Nuts, tips and other small parts, up to 80 N in all, lie in this piece at the end of a mobile welding table. It rests on two bracket seats whose top faces are the datum height: from mid width they run from x = ±234 to ±259 mm, and they reach 205 mm out from the legs' outer face. The seats must carry it without screw heads in its floor. Each leg also has a spare upright slot, 17 x 9 mm, centred at x = ±236.9 mm and 22 mm above the seats. The brackets, not this piece, must touch the legs. We need 3,000 a year for dry, dusty workshops.

This is a lightly loaded container, so thin sheet is enough. I laser cut it from 1.21 mm S235, fold four rims and powder coat it after the brackets are spot welded underneath. Spot welds leave the floor free of screw heads.

It measures 520 x 205 mm with 25 mm rims. The two long rims carry the load between the seats. For 80 N spread over 468 mm they see about 19 MPa, even without help from the floor.

The corners stay open by design, which saves four welds; nothing here needs the rims joined. Their exposed tips are rounded to 2 mm for the hand that reaches in.

The tray sits 1 mm off the legs, so the brackets seat first even if welding pulls them slightly. Two 7 mm holes in the rear rim, 17 mm up, lie behind the legs' slots as spare fixings.

The part in OpenSCAD (millimetres):

```openscad
// Tray.

$fn = 96;

TRAY_SHEET = 1.21;  // 18 gauge
HEAVY_SHEET = 1.9;  // 14 gauge: top, legs and rack
BEND_R = 2;  // inside, on every bend
RELIEF = 1;  // corner reliefs reach so far past the bend zone, and end round in the pans
EDGE_R = 2;  // exposed corners
SCREW_HOLE = 7;  // ISO 273 coarse for M6: the holes line up across two bends and two coats
WIDTH = 520;
LEG_X = WIDTH / 2 + HEAVY_SHEET;  // heel of the angle
GAUGE = 25;  // hole line, from the heel
BOLT_X = LEG_X - GAUGE;
TRAY_DEPTH = 205;
TRAY_RIM = 25;
TRAY_GAP = 1.5;
TRAY_HOLE = 17;
eps = 0.01;

function relief(sheet) = sheet + BEND_R + RELIEF;

// Repeats a child from the +x +y corner at all four corners.
module corners() {
    for (x = [0, 1], y = [0, 1])
        mirror([x, 0, 0]) mirror([0, y, 0]) children();
}

// Upright section with its two bottom corners rounded.
module section(width, height, r) {
    hull() {
        translate([-width / 2, r]) square([width, height - r]);
        for (side = [-1, 1])
            translate([side * (width / 2 - r), r]) circle(r);
    }
}

// Block with its four bottom edges rounded.
module block(width, length, height, r) {
    intersection() {
        rotate([90, 0, 0])
            linear_extrude(length + 2 * eps, center = true)
                section(width, height, r);
        rotate([90, 0, 90])
            linear_extrude(width + 2 * eps, center = true)
                section(length, height, r);
    }
}

module rounded_cube(size, r) {
    p = size / 2 - r;
    hull()
        for (x = [-p, p], y = [-p, p], z = [-p, p])
            translate([x, y, z]) sphere(r);
}

// A pan with four rims folded up and relieved corners.
module pan(width, length, rim, sheet, gap) {
    difference() {
        block(width, length, rim, BEND_R + sheet);
        translate([0, 0, sheet])
            block(width - 2 * sheet, length - 2 * sheet, rim, BEND_R);
        corners() translate([width / 2, length / 2, 0]) {
            rounded_cube(2 * relief(sheet), RELIEF);
            cube([2 * (sheet + gap), 2 * (sheet + gap), 2 * rim + 2 * eps], center = true);
        }
    }
}

// What a fillet takes off a corner at the origin.
module corner_waste(r) {
    difference() {
        translate([-r, -r]) square(r + eps);
        translate([-r, -r]) circle(r);
    }
}

// Rounds the upper corners at the ends of the rims.
module rim_rounding(width, length, rim, sheet, gap, r) {
    corners() {
        translate([width / 2 - sheet - gap, length / 2 + eps, rim])
            rotate([90, 0, 0])
                linear_extrude(sheet + 2 * eps) corner_waste(r);
        translate([width / 2 - sheet - eps, length / 2 - sheet - gap, rim])
            rotate([90, 0, 90])
                linear_extrude(sheet + 2 * eps) corner_waste(r);
    }
}

module tray() {
    difference() {
        pan(WIDTH, TRAY_DEPTH, TRAY_RIM, TRAY_SHEET, TRAY_GAP);
        rim_rounding(WIDTH, TRAY_DEPTH, TRAY_RIM, TRAY_SHEET, TRAY_GAP, EDGE_R);
        for (x = [-BOLT_X, BOLT_X])  // spare, behind the legs' slots
            translate([x, 0, TRAY_HOLE])
                rotate([90, 0, 0])
                    cylinder(h = TRAY_DEPTH, d = SCREW_HOLE);
    }
}

tray();
```
